One shaft in a servo's gear train takes 0.42 N m from a 47-tooth wheel and passes it to a 51-tooth one. It runs at about 1,000 rpm in grease, in two bronze bushes of 2 mm bore and 2.1 mm length. Their thrust faces are at z 5.3 and 11.4, and each carries up to 150 N.

Its pinion has 12 teeth, module 0.3, 20 degrees, shifted +0.5, and meets the 51-tooth wheel at z 6.6 to 9.65. The 47-tooth wheel is a separate part, 1.3 mm wide, at z 9.9 to 11.2, and must be driven without slip. Another wheel, 6.72 mm in tip radius, turns at z 5.55 to 6.35 on an axis 8.4 mm away, and must pass this shaft. The shop can't finish hardened bores under 3 mm. 5,000 a year, all sizes in mm.

With 12 teeth of module 0.3 the pinion is only 3.15 mm across its roots. A hardened 3 mm bore would leave almost no wall, so pinion and shaft are one piece. It is turned from 16MnCr5, hobbed, case-hardened, and ground on journals and shoulders.

The full teeth run from z 6.6 to 9.9. From there to 11.2 the same teeth are turned down to 4 mm. The separate wheel gets a matching toothed hole, slides over these stubs and stops against the full teeth, so steel flanks carry the torque. Retaining compound fills the 0.01 mm of play across each tooth and holds the wheel on; loose, it could slide forward and rub on the bush, 0.2 mm away.

Behind the pinion a 2.8 mm neck lets the neighbouring wheel pass with 0.28 mm to spare; full teeth would hit it. The neck's end bears on the bush.

The journals are 1.99 mm, for 0.01 mm of play, and end 0.15 mm short of the bushes' ends. With 150 N about 1.05 mm from the shoulder, bending there is some 200 MPa. End play is 0.075 mm at each side.

The model, in build123d:

```python
"""Second pinion shaft."""

from collections import namedtuple
from math import acos, cos, degrees, pi, radians, sin, tan
from build123d import *

def polar(radius, angle, centre=(0, 0)):
    return centre[0] + radius * cos(radians(angle)), centre[1] + radius * sin(radians(angle))


EDGE = 0.2
Stage = namedtuple("Stage", "module pinion wheel addendum backlash z0 z1")  # z0 to z1: the wheel's face
FIRST = Stage(0.3, 9, 44, 0.9, 0.03, 5.55, 6.35)
SECOND = Stage(0.3, 9, 47, 0.9, 0.03, 9.9, 11.2)
THIRD = Stage(0.3, 12, 51, 0.95, 0.025, 6.6, 9.65)
LAST = Stage(0.5, 11, 35, 0.95, 0.02, 0.7, 6.35)
PRESSURE_ANGLE, SHIFT, DEDENDUM, ROOT_ROUND = 20, 0.5, 1.25, 0.4  # the last three in modules, as the addendum is
Gear = namedtuple("Gear", "module teeth shift addendum thinning")


def pinion_of(stage):
    return Gear(stage.module, stage.pinion, SHIFT, stage.addendum, stage.backlash / 2)


def tip_r(gear):
    return gear.module * (gear.teeth / 2 + gear.shift + gear.addendum)


def root_r(gear):
    return gear.module * (gear.teeth / 2 + gear.shift - DEDENDUM)


GEAR_PLAY = 0.075  # at each end of a pinion shaft
DECK_BUSH = FIRST.z0 - 0.25
COVER_BUSH = SECOND.z1 + 0.2
JOURNAL_SHORT, JOURNAL_EDGE = 0.15, 0.1  # a journal ends this far before its bush or bearing does
SECOND_SEAT_D = 4
SECOND_NECK_D = 2.8
SEAT_TIP_CLEAR = 0.03
Bush = namedtuple("Bush", "bore d length press flange_d", defaults=[0])
SMALL_BUSH = Bush(2, 3, 2.1, 0.016, 4)  # second shaft, 150 N and 43 MPa at stall
RUNNING = 0.01


def half_tooth(gear, radius):
    """Half the angle that an involute tooth spans at that radius, in degrees."""
    pressure, pitch_r = radians(PRESSURE_ANGLE), gear.module * gear.teeth / 2
    roll = acos(min(1, pitch_r * cos(pressure) / radius))
    thickness = gear.module * (pi / 2 + 2 * gear.shift * tan(pressure)) - gear.thinning
    return degrees(thickness / (2 * pitch_r) + tan(pressure) - pressure - tan(roll) + roll)


def gear_outline(gear, tip=None):
    """One tooth points along X."""
    foot = root_r(gear) + ROOT_ROUND * gear.module
    radii = foot, (foot + tip_r(gear)) / 2, tip or tip_r(gear)
    flank, pitch = [(r, half_tooth(gear, r)) for r in radii], 360 / gear.teeth
    rise, fall = ([polar(r, side * a) for r, a in flank] for side in (-1, 1))
    with BuildLine(mode=Mode.PRIVATE) as tooth:
        ThreePointArc(rise)
        Line(rise[-1], fall[-1])
        ThreePointArc(fall)
        ThreePointArc(fall[0], polar(root_r(gear), pitch / 2), polar(foot, pitch - flank[0][1]))
    with BuildSketch() as teeth:
        with BuildLine():
            add([edge.rotate(Axis.Z, k * pitch) for k in range(gear.teeth) for edge in tooth.edges()])
        make_face()
    return teeth.sketch


def section(points):
    """Half a section about Z, from (diameter, z) points."""
    with BuildSketch(Plane.XZ) as half:
        Polygon(*[(d / 2, z) for d, z in points], align=None)
    return half.sketch


def bush_journal(bush):
    return bush.bore - RUNNING, bush.length - JOURNAL_SHORT


Shaft = namedtuple("Shaft", "gear rear front body")
FIRST_TIP, SECOND_TIP, THIRD_TIP = (2 * tip_r(pinion_of(stage)) for stage in (SECOND, THIRD, LAST))
DECK_SHOULDER = DECK_BUSH + GEAR_PLAY
COVER_SHOULDER = COVER_BUSH - GEAR_PLAY
SECOND_SHAFT = Shaft(pinion_of(THIRD), bush_journal(SMALL_BUSH), bush_journal(SMALL_BUSH), [
    (SECOND_NECK_D, DECK_SHOULDER), (SECOND_NECK_D, THIRD.z0), (SECOND_TIP, THIRD.z0), (SECOND_TIP, SECOND.z0), (SECOND_SEAT_D, SECOND.z0),
    (SECOND_SEAT_D, SECOND.z1 - EDGE), (SECOND_SEAT_D - 2 * EDGE, SECOND.z1), (SECOND_NECK_D, SECOND.z1), (SECOND_NECK_D, COVER_SHOULDER),
])


def journal_profile(journal, shoulder, way):
    """(diameter, z) from a journal's end to its shoulder; way is -1 at the rear and 1 at the front."""
    d, reach = journal
    end = shoulder + way * (GEAR_PLAY + reach)
    return [(d - 2 * JOURNAL_EDGE, end), (d, end - way * JOURNAL_EDGE), (d, shoulder)]


def journals(shaft):
    return journal_profile(shaft.rear, shaft.body[0][1], -1), journal_profile(shaft.front, shaft.body[-1][1], 1)


def shaft_profile(shaft):
    """(diameter, z) along a pinion shaft before it is hobbed, from the rear."""
    rear, front = journals(shaft)
    return [*rear, *shaft.body, *front[::-1]]


def toothed_span(shaft):
    levels = [z for d, z in shaft.body if d > 2 * root_r(shaft.gear)]
    return min(levels), max(levels)


shaft = SECOND_SHAFT

profile, (z0, z1) = shaft_profile(shaft), toothed_span(shaft)
with BuildPart() as pinion:
    revolve(section([(0, profile[0][1]), *profile, (0, profile[-1][1])]), Axis.Z)
    with BuildSketch(Plane.XY.offset(z0)):
        Circle(2 * tip_r(shaft.gear))
        add(gear_outline(shaft.gear, tip_r(shaft.gear) + SEAT_TIP_CLEAR), mode=Mode.SUBTRACT)
    extrude(amount=z1 - z0, mode=Mode.SUBTRACT)

result = pinion.part
```
